- A sprung arm carries each drive wheel of a 65 kg robot. This part holds the top of the arm's coil spring and ends the arm's upward swing at about 10 degrees.
- Datum: the arm's flat spring seat, with the arm level.
- A fixed vertical screw, shank 10 mm, passes through the seat. Its 16 mm head has its underside 64 mm above the seat.
- Spring: 34 mm outside, 29 mm inside, 95 mm free, 1.6 N/mm. It must press with 56 N when level.
- Arm pivot: 144 mm ahead of the screw and 22 mm below the seat.
- The seat has a slot for the screw, 12 mm wide and 20 mm long along the arm.
- Loads at full rise: 97 N from the spring and about 70 N from the arm, with knocks.
- Lint and damp; no grease. 100 a year.

For 56 N the spring must be squeezed by 35 mm, to 60 mm. The screw's head is 64 mm up, so a 4 mm flange fills the rest. It is 36 mm across and covers the spring. A 28.5 mm spigot, 4 mm high with a 1 mm chamfer, centres the coils.

I put the bump stop inside the spring, where it needs no room or bracket of its own. It is a 16 mm nose, 2 mm wider than the seat's slot on each side. At 10 degrees the seat has risen 27.1 mm under the nose's far rim, so the nose is 60 - 27.1 = 32.9 mm long.

Acetal takes the knocks quietly and doesn't rust; a 10.2 mm bore passes over the steel shank. All features are round about one axis, so the cap is turned from rod, drilled and parted off.

CAD program (FreeCAD, mm):

```python
"""Spring cap. The spring bears on z = 0; the nose inside it is the arm's bump stop.

Drawn upside down: z = 0 lies 60 above the arm's level seat, and +z points down to it.
The heights among the constants count up from the ground, with the seat at SPRING_Z.
"""

import math
import FreeCAD as App
import Part
from FreeCAD import Vector

SKIRT_Z = 28
FLOOR_Z, FLOOR_T = SKIRT_Z, 12
FLOOR_TOP = FLOOR_Z + FLOOR_T
LEAD_IN = 0.5
PIVOT_Y, PIVOT_Z, SWING = 82, 54, 10
POST_Y = -62
POST_L = 100
SPRING_Z = 76
SPRING_CAP_D, SPRING_CAP_T, SPRING_CAP_SPIGOT, SPRING_CAP_BORE = 36, 4, 28.5, 10.2
SPRING_TOP = FLOOR_TOP + POST_L - SPRING_CAP_T
BUMP_STOP_D = 16


def swung(y, z):
    """Height at y of a face of the arm that lay level at z before the arm swung up."""
    swing = math.radians(SWING)
    return PIVOT_Z + (z - PIVOT_Z) / math.cos(swing) + (PIVOT_Y - y) * math.tan(swing)


BUMP_STOP_L = SPRING_TOP - swung(POST_Y - BUMP_STOP_D / 2, SPRING_Z)

spigot = Part.makeCylinder(SPRING_CAP_SPIGOT / 2, SPRING_CAP_T)
top_edges = [e for e in spigot.Edges if e.CenterOfMass.z > SPRING_CAP_T - 0.01]
spigot = spigot.makeChamfer(2 * LEAD_IN, top_edges)
flange = Part.makeCylinder(SPRING_CAP_D / 2, SPRING_CAP_T, Vector(0, 0, -SPRING_CAP_T))
bump_stop = Part.makeCylinder(BUMP_STOP_D / 2, BUMP_STOP_L)
bore = Part.makeCylinder(
    SPRING_CAP_BORE / 2, SPRING_CAP_T + BUMP_STOP_L + 2, Vector(0, 0, -SPRING_CAP_T - 1)
)

cap = flange.fuse(spigot).fuse(bump_stop).cut(bore).removeSplitter()

result = cap
Part.show(result)
```
